- Links a small servo's arm to the plate that carries a robot's camera, and so swings the camera up and down by 90° each way.
- Datum: the tilt axis, with the camera level.
- Servo arm: 18 mm long, pointing up, flat against this part, with holes 8 and 16 mm above the axis for 1.4 x 5 mm tapping screws. The arm is 1.5 mm thick there.
- The servo's centre screw, with a 3.8 mm head, must be reached through this part.
- Camera plate: 3 mm thick, 50 mm high, upright, its back face 10.5 mm ahead of the axis. It has slots of 3.3 x 10.3 mm centred 22 mm above and 12 mm below the axis. A countersunk hole for an M3 x 10 screw lies 5 mm above it.
- Nothing may reach further than 33 mm from the axis.
- The servo stalls at 0.18 N m.
- 3,000 a year, replaceable at a repair bench.

Everything it joins is flat, so a 3 mm acrylic plate, laser-cut, does the job without a tool.

It is 18.5 mm deep and 50 mm high, as tall as the camera plate. Its furthest corner lies 31.6 mm from the axis, inside the 33 mm allowed. Two tabs, 10 mm wide and 3 mm long, fill the camera plate's slots. A T-slot between them takes the M3 screw and its nut, so the joint comes apart again.

At the axis a 4.8 mm hole passes the servo's centre screw and its head. The hole is 0.5 mm clear of the head all round, so the servo's shaft locates the camera through the arm and its two screws. About 1.9 mm of plate remains between this hole and the T-slot.

The arm's two screws bite into 1.2 mm pilots, 8 and 16 mm up. They stand 8 mm apart and take the servo's torque as a couple: at stall each carries 180 / 8 = 22.5 N. The pilots are too fine for our laser and are drilled afterwards.

CAD program (CadQuery, mm):

```python
"""Horn cheek."""

import cadquery as cq

SHEET = 3
CUT_PLAY = 0.3  # outlasts the beam's and the sheet's scatter
M3_CUT = 3.4
NUT_SLOT, NUT_SEAT, T_SLOT_DEPTH = (5.5 + CUT_PLAY, 2.4 + CUT_PLAY), 2.6, 7.7  # ISO 4032 M3
NUT_RELIEF = 0.5  # rounds the corners beside a nut's seat
TILT_Z = 100
HORN_HOLES = (8, 16)
HORN_PILOT = 1.2
SPLINE_SCREW_ROOM = 4.8
CRADLE_H = 50
CRADLE_Z = 105
CRADLE_FRONT = -10.5
CRADLE_BACK = 8
CHEEK_TAB = 10
CHEEK_TAB_Z = 17


def t_slot(plane):
    """Room for an M3 screw and its nut, from an edge on y = 0 toward +y."""
    return (
        cq.Workplane(plane)
        .moveTo(0, T_SLOT_DEPTH / 2)
        .rect(M3_CUT, T_SLOT_DEPTH)
        .extrude(SHEET)
        .moveTo(0, NUT_SEAT + NUT_SLOT[1] / 2)
        .rect(*NUT_SLOT)
        .extrude(SHEET)
        .moveTo(0, NUT_SEAT + NUT_RELIEF)
        .slot2D(NUT_SLOT[0] + 2 * NUT_RELIEF, 2 * NUT_RELIEF)
        .extrude(SHEET)
    )


def cheek_blank(bore):
    """The tilt axis is its origin."""
    middle = CRADLE_Z - TILT_Z
    outline = (
        cq.Workplane("XY")
        .moveTo((CRADLE_FRONT + CRADLE_BACK) / 2, middle)
        .rect(CRADLE_BACK - CRADLE_FRONT, CRADLE_H)
        .extrude(SHEET)
        .edges("|Z and <X")
        .fillet(0.5)
        .edges("|Z and >X")
        .fillet(4)
    )
    tabs = (
        cq.Workplane("XY")
        .pushPoints([(CRADLE_FRONT, middle - CHEEK_TAB_Z), (CRADLE_FRONT, middle + CHEEK_TAB_Z)])
        .rect(2 * SHEET, CHEEK_TAB)
        .extrude(SHEET)
        .edges("|Z")
        .fillet(0.5)
    )
    front = cq.Plane(origin=(CRADLE_FRONT, middle, 0), xDir=(0, -1, 0), normal=(0, 0, 1))
    return (
        outline.union(tabs)
        .cut(t_slot(front))
        .faces(">Z")
        .workplane(origin=(0, 0, 0))
        .hole(bore)
    )


cheek = (
    cheek_blank(SPLINE_SCREW_ROOM)
    .faces(">Z")
    .workplane(origin=(0, 0, 0))
    .pushPoints([(0, y) for y in HORN_HOLES])
    .hole(HORN_PILOT)
)

result = cheek
```
